Between two washing stations in a hood there is a narrow gap, to be closed by a window at the front and another at the back. Design the window.

Datum: the gap's centre line y = 0, its lower end z = 0, and the inner faces of the posts x = 0, with +x into the hood. The posts' edges are at y ±43.5. On the inside, cross rails begin at y ±52.5, between z 0 and 25. Two transoms cross the gap flush with the posts, at z 490 to 515 and 652 to 677. Each has an M4 thread at mid-width, at z 502.5 and 664.5. There is nothing to screw to lower down.

Stray drops can reach it from inside and should not run out at its edges; nobody leans on it. One should see through it, and it is wiped with water and alcohol at 20 to 25 °C. A machine has two, which makes 80 a year.

Drops come from inside, so the pane goes on the inner faces, where it laps the posts and lets them run down inside. Only its upper part can be screwed: the lowest 500 mm hang free and simply lean on the posts.

It is 95 mm wide, which laps each post by 4 mm and stays 5 mm clear of the cross rails. It is 674 mm high, from the gap's lower end to 3 mm below the top of the upper transom.

The material is transparent amber PVC, 3 mm thick, which stands water and alcohol. It is routed from sheet with 2 mm corners; a flat outline with two holes needs nothing more.

Two 4.5 mm holes take the M4 screws. The sheet grows by only about 0.2 mm over its height for 5 °C, less than the play in the holes.

The part in OpenSCAD (millimetres):

```openscad
// Niche pane. Its lower corner lies at the origin, so the gap's centre line is at y = 47.5 here; x and z run from the brief's datum.

$fn = 96;

PANE = 3;
TUBE = 25;
WIDE_TUBE = 40;
HOOD_MID_YS = [494, 621];
HOOD_MID_Y = (HOOD_MID_YS[0] + HOOD_MID_YS[1] + WIDE_TUBE) / 2;
WINDOW_Z = 1270;
TRANSOM_ZS = [1760, 1922];
CLEARANCE = 4.5;  // M4

NICHE_Y0 = HOOD_MID_YS[0] + WIDE_TUBE;
size = [PANE, HOOD_MID_YS[1] - NICHE_Y0 + 8, TRANSOM_ZS[1] + 22 - WINDOW_Z];
radius = 2;
eps = 0.01;

module oblong(w, h, radius) {
    offset(r = radius) offset(delta = -radius) square([w, h]);
}

// Drawn in (y, z) and extruded along x.
rotate([90, 0, 90])
difference() {
    linear_extrude(PANE) oblong(size[1], size[2], radius);

    // Clearance holes for the screws into the transoms.
    for (z = TRANSOM_ZS)
        translate([HOOD_MID_Y - (NICHE_Y0 - 4), z + TUBE / 2 - WINDOW_Z, -eps])
            cylinder(d = CLEARANCE, h = PANE + 2 * eps);
}
```
